A hollow cast arm of a crop-spraying drone is open at its inner end, inside the body. Motor leads in a braided sleeve come out there.

- Close the end against dust and drifting spray, and hold the sleeve in the middle.
- Opening, from the arm's axis: 38.8 mm wide at mid-height, 37.8 mm high, corners 5.4 mm; the side walls lean in 1.5° toward top and bottom.
- Sleeve: 9 mm across, on the axis. It is already threaded, with a larger plug on its end, when this part goes in.
- Inside the arm the leads begin to coil 33 mm from the end; stay clear of that.
- No load but the tug of the leads when the arm folds.
- It must come out by hand for repairs.
- 1,600 a year.

Nothing here carries load, so a soft plug that holds by its own squeeze is enough. I cut it from foam sheet with a steel-rule die, which makes the whole outline and the hole in one stroke.

The outline follows the arm's opening, leaning sides included, and is 1.5 mm larger all round: 41.8 x 40.8 mm at its widest. That gives 3 mm of squeeze across. Foam this thick is die-cut to about ±0.8 mm and the cast opening can be some 0.4 mm over size, so at least 1.8 mm of squeeze is left to hold it without glue, and it can still be pulled out by hand. With only 0.4 mm all round, a small plug could sit 0.4 mm loose, let dust in and slide when the leads tug. The hole is 9 mm, the size of the sleeve, and the squeezed foam closes on it.

At 8 mm thick it has enough edge to sit square in the opening, and it leaves 25 mm before the coil. The plug on the leads won't pass a 9 mm hole, so a knife cut from hole to rim, made after die cutting, lets the foam close round the sleeve from the side.

The part in OpenSCAD (millimetres):

```openscad
// Arm bung.

$fn = 96;

SPAR_W = 42;
SPAR_H = 41;
SPAR_R = 7;
SPAR_DRAFT = 1.5;
SPAR_WALL = 1.6;  // the wall thickens toward the spigot, which bears 26 MPa at full thrust
BRAID_D = 9;  // the leads lie in a braided sleeve; slit bungs and bushes grip it and close the arm
BUNG_T = 8;
BUNG_GRIP = 1.5;

// A rounded square whose sides lean in from the parting line.
module spar_section(w, h, r, draft = SPAR_DRAFT) {
    y = h / 2 - r;
    x = w / 2 - y * tan(draft) - r / cos(draft);
    hull() {
        for (i = [-1, 1], j = [-1, 1])
            translate([i * x, j * y]) circle(r);
        // the sides meet in a sharp edge at the parting line
        polygon([[w / 2, 0], [0, h / 2], [-w / 2, 0], [0, -h / 2]]);
    }
}

w = SPAR_W - 2 * SPAR_WALL;
h = SPAR_H - 2 * SPAR_WALL;
r = SPAR_R - SPAR_WALL;

linear_extrude(BUNG_T)
    difference() {
        spar_section(w + 2 * BUNG_GRIP, h + 2 * BUNG_GRIP, r + BUNG_GRIP);
        circle(d = BRAID_D);
    }
```
